Top cover of a delivery robot, black, 3,000 a year. Datum: top face of the steel head plate; x/y from the robot's middle, y rearward, in mm.

It continues the body's rounded skin upward from a light band that ends at height 3, and meets the white shell along a curve from x ±135 at the front, over ±160 beside the middle, to y 145 at the rear. The top slopes 8° toward the guest and is about 52 high in the middle.

It holds a touchscreen, case 166 × 100 × 5, centred at y −60, under a flush acrylic panel 2 thick and 264 wide. Behind, a button hood is screwed on from below at ±34/116 and ±34/134, at height 53; an aerial lead passes at 0/124.

The plate has M4 threads at ±106/−85 and ±88/40, and 4.5 holes at ±17/124, reachable from behind. No screw may show. Staff lift it off to reach the computer beneath.

No screw may show, yet the cover must come off for service. So four towers inside reach down over the plate's threads. Each ends 3.8 mm above the plate in a 1.5 mm floor with an 8 mm hole, for a rubber grommet that snaps onto a ball stud. Two bosses at the rear end 30 mm above the plate. They take M4 inserts for standoffs, and screws from below stop anyone from pulling the cover off.

PC-ABS is tough enough for the snaps and moulds well at a 3 mm wall. The cavity forms the skin, the screen's well and the bores of the towers in one upward pull.

The well clears the touchscreen by at least 0.4 mm all round, and a window in its floor lets the cable through. Round it a 2 mm recess brings the acrylic panel flush. Clearance holes for the hood's screws and one for the aerial lead lie behind. A 0.6 mm seam parts the cover from the shell and the light band.

CAD program (FreeCAD, mm):

```python
"""Head cover. Here z counts from the floor under the robot; the top face of the head plate is at HEAD_TOP, 715."""

import math
import FreeCAD as App
import Part
from FreeCAD import Vector

FULLNESS = 2.8  # power of the plan's superellipse
WALL = 3
THIN_WALL = 2.5
SEAM = 0.6
DRAFT = 1
BODY_FOOT = (228, 190, 230, 224, 0)
BODY_SHOULDER = [(720, 178, 213, 169, 0), (735, 175.5, 209.5, 165.5, 2.5), (747, 169, 201, 156, 4.8), (755, 155, 186, 137, 6.8),
                 (758, 139, 167, 112, 8)]
CROWN_Z, CROWN_TILT = BODY_SHOULDER[-1][0], BODY_SHOULDER[-1][4]
CROWN_EDGE = [(135, -170), (146, -122), (158, -60), (160, -15), (153, 55), (122, 111), (70, 138), (0, 145)]  # black meets white
ARC_HIGH = 718
PLINTH, PLINTH_Z = (0, 136, 158, 93, 0), 767
FASCIA_T = 2
SCREEN, SCREEN_Y = (154, 86), -60
SCREEN_CASE = (166, 100, 5)
GUARD_Z = (768, 782)


def pair(x, y):
    return [(x, y), (-x, y)]


def grid(dx, dy, at=(0, 0)):
    return [(at[0] + i * dx / 2, at[1] + j * dy / 2) for j in (-1, 1) for i in (1, -1)]


PLATE_T = 3
HEAD_Z = 712
HEAD_TOP = HEAD_Z + PLATE_T
CLEAR = {3: 3.4, 4: 4.5, 5: 5.5, 6: 6.6}  # clearance holes, ISO 273 medium
INSERT = (5.6, 8)
INSERT_BOSS = 10.6
HEAD_STUDS, HEAD_SCREWS = pair(106, -85) + pair(88, 40), pair(17, 124)  # the screws at ±17/124 go in from below, reached from behind
STUD_BASE = 2
STUD_HOLE = 8
STUD_PANEL = 1.5
STUD_FLANGE = 1.8
STANDOFF_L = 30
TOWER_Z, HEAD_BOSS_Z = HEAD_TOP + STUD_BASE + STUD_FLANGE, HEAD_TOP + STANDOFF_L
GUARD_SCREWS, GUARD_SEAT = grid(68, 18, (0, 125)), GUARD_Z[0]
AERIAL_WAY = (0, 124)


def tan(degrees):
    return math.tan(math.radians(degrees))


def crown(z):
    """The sloping plane of the head through height z."""
    return App.Placement(Vector(0, 0, z), App.Rotation(Vector(1, 0, 0), CROWN_TILT))


def holes(d, spots, z, reach=8):
    """Holes that reach so far to both sides of a height."""
    return [Part.makeCylinder(d / 2, 2 * reach, Vector(x, y, z - reach)) for x, y in spots]


def pegs(d, height, spots, z, draft=DRAFT):
    """Drafted bosses or cored holes, d across at height z and widening upward."""
    return [Part.makeCone(d / 2, d / 2 + height * tan(draft), height, Vector(x, y, z)) for x, y in spots]


def panel(size, radius, at=(0, 0)):
    """The outline of a rounded rectangle."""
    dx, dy = size[0] / 2 - radius, size[1] / 2 - radius
    arcs = [Part.makeCircle(radius, Vector(at[0] + i * dx, at[1] + j * dy, 0), Vector(0, 0, 1), start, start + 90)
            for i, j, start in ((1, 1, 0), (-1, 1, 90), (-1, -1, 180), (1, -1, 270))]
    edges = []
    for arc, following in zip(arcs, arcs[1:] + arcs[:1]):
        edges += [arc, Part.makeLine(arc.Vertexes[-1].Point, following.Vertexes[0].Point)]
    return Part.Wire(edges)


def ring(row, inset=0, drop=0):
    """The plan outline of one row."""
    z, half, front, rear, tilt = row
    points = []
    for k in range(24):
        s, c = math.sin(k * math.pi / 12), math.cos(k * math.pi / 12)
        reach = (abs(c) ** FULLNESS + abs(s) ** FULLNESS) ** (-1 / FULLNESS)
        y = (rear - front) / 2 + ((rear + front) / 2 - inset) * reach * c
        points.append(Vector((inset - half) * reach * s, y, z - drop + y * tan(tilt)))
    curve = Part.BSplineCurve()
    curve.interpolate(Points=points, PeriodicFlag=True, Parameters=[float(k) for k in range(25)])
    return Part.Wire([curve.toShape()])


def body_skin(wall=0):
    """Straight flanks under a rounded shoulder; with a wall, the room inside, open below."""
    turns = [math.radians(80) * k / (len(BODY_SHOULDER) - 1) for k in range(len(BODY_SHOULDER))]
    rings = [ring(row, wall * math.cos(turn), wall * math.sin(turn)) for row, turn in zip(BODY_SHOULDER, turns)]
    flanks = Part.makeLoft([ring(BODY_FOOT, wall, 1 if wall else 0), rings[0]], True, True)
    shoulder = Part.makeLoft(rings, True, False, False, 8)
    return flanks.fuse(shoulder)


def plinth(*sections):
    """The raised plinth on the crown, through pairs of height and inset."""
    return Part.makeLoft([ring(PLINTH, inset).transformed(crown(z).toMatrix()) for z, inset in sections], True, True)


def crown_zone(grow, floor):
    """What the black head takes of the skin, from a floor upward."""
    outlines = []
    for z in (floor, floor + 80):
        more = grow + (z - floor) * tan(DRAFT)
        half = [(x * (1 + more / 150), y + more * max(y, 0) / 140) for x, y in CROWN_EDGE]
        edge = [Vector(x, y, z) for x, y in half + [(-x, y) for x, y in half[-2::-1]]]
        curve = Part.BSplineCurve()
        curve.interpolate(Points=edge, InitialTangent=Vector(0, 1, 0), FinalTangent=Vector(0, -1, 0))
        corners = [edge[-1], Vector(edge[-1].x, -250, z), Vector(edge[0].x, -250, z), edge[0]]
        outlines.append(Part.Wire([curve.toShape()] + [Part.makeLine(a, b) for a, b in zip(corners, corners[1:])]))
    return Part.makeLoft(outlines, True, True)


def screen_well(grow, floor, top):
    """The touchscreen's pocket, with upright walls under the sloping top."""
    outlines = []
    for z, more in ((floor, grow), (top, grow + 0.3)):
        outline = panel((SCREEN_CASE[0] + 2 * more, SCREEN_CASE[1] + 2 * more + 1.4), 1 + more, (0, SCREEN_Y))
        outlines.append(outline.transformed(crown(z).toMatrix()))
    return Part.makeLoft(outlines, True, True)


FASCIA_Z = PLINTH_Z - FASCIA_T
SCREEN_FLOOR = FASCIA_Z - SCREEN_CASE[2] / math.cos(math.radians(CROWN_TILT))

cover = body_skin()
cover = cover.fuse(plinth((CROWN_Z - 1, 0), (PLINTH_Z - 1.5, 0.3), (PLINTH_Z, 1.5)))
cover = cover.common(crown_zone(-SEAM, ARC_HIGH + SEAM))
cover = cover.cut(body_skin(WALL))
cover = cover.cut(plinth((CROWN_Z - 6, WALL), (FASCIA_Z - WALL, WALL + 0.4)))
cover = cover.fuse(screen_well(WALL, SCREEN_FLOOR - THIN_WALL, FASCIA_Z - 1))
for x, y in HEAD_STUDS:  # towers under the fascia, whose grommets snap onto ball studs
    cover = cover.fuse(pegs(19, FASCIA_Z - 1.5 + y * tan(CROWN_TILT) - TOWER_Z, [(x, y)], TOWER_Z))
bosses = Part.makeCompound(pegs(13, 12, GUARD_SCREWS, GUARD_SEAT - WALL) + pegs(INSERT_BOSS, 35, HEAD_SCREWS, HEAD_BOSS_Z, 0.6))
cover = cover.fuse(bosses.common(body_skin(WALL - 1)).Solids)
cover = cover.cut(plinth((FASCIA_Z, 3.5), (PLINTH_Z + 1, 3.4)))
cover = cover.cut(screen_well(0.4, SCREEN_FLOOR, PLINTH_Z))
window = Part.Face(panel((SCREEN[0] - 14, SCREEN[1] - 12), 6, (0, SCREEN_Y))).extrude(Vector(0, 0, 60))
cover = cover.cut(window.translated(Vector(0, 0, HEAD_TOP)))
cover = cover.cut(pegs(14, 70, HEAD_STUDS, TOWER_Z + STUD_PANEL))
cover = cover.cut(holes(STUD_HOLE, HEAD_STUDS, TOWER_Z))
cover = cover.cut(pegs(INSERT[0], GUARD_SEAT + 2 - HEAD_BOSS_Z, HEAD_SCREWS, HEAD_BOSS_Z, -0.5))
cover = cover.cut(pegs(8, 15, GUARD_SCREWS, GUARD_SEAT, 3))
cover = cover.cut(holes(CLEAR[3], GUARD_SCREWS, GUARD_SEAT))
cover = cover.cut(pegs(6, 20, [AERIAL_WAY], GUARD_SEAT - 5))

result = cover.removeSplitter()
Part.show(result)
```
